Two M12 screws, 16 mm long, hold the 4 mm steel cover of a motor bay on a demolition tool, and each needs something to screw into, 80 pieces a year in all. The screw's axis is about 25 mm from the bay wall's inner face and parallel to it; one place is on a flat wall, the other inside a curve of 85 mm radius, and the same piece should serve both. The cover lies flat on it, reaches to 2 mm from the wall's inner face, weighs a few kilograms and shakes with the tool, in dust, and is taken off for service.

A small tab welded to the wall by its foot does this. It is laser-cut from 12 mm S355, which welds readily to the wall, then drilled and tapped M12. The screw has 16 − 4 = 12 mm left under the cover, so its thread is used through the full thickness.

The tab is 26 mm wide, which leaves 7 mm of steel beside the thread. Its foot is straight and 25 mm from the hole. Inside the 85 mm curve a straight foot of this width touches at its corners and stands 1 mm off in the middle, a gap that the weld fills, so one shape suits both places. The weld runs along the foot's underside and up both sides, and stays below the top face: with only 2 mm between cover and wall, a bead on top would lift the cover. The free end reaches 13 mm past the hole and has 10 mm corner radii.

The model, in build123d:

```python
"""Cover lug."""

from build123d import *

LUG_W = 26
LUG_T = 12
LUG_REACH = 25


def outline(corners):
    """A polygon of corners (x, y, radius)."""
    with BuildSketch(mode=Mode.PRIVATE) as sketch:
        with BuildLine():
            Polyline([c[:2] for c in corners], close=True)
        make_face()
        for x, y, radius in corners:
            if radius:
                fillet(sketch.vertices().sort_by_distance((x, y, 0))[0], radius)
    face = sketch.face()
    return face if face.normal_at().Z > 0 else -face


with BuildPart() as lug:
    half = LUG_W / 2
    extrude(outline([(-half, -LUG_REACH, 0), (half, -LUG_REACH, 0), (half, half, 10), (-half, half, 10)]), LUG_T)
    Hole(12 / 2)

result = lug.part
```
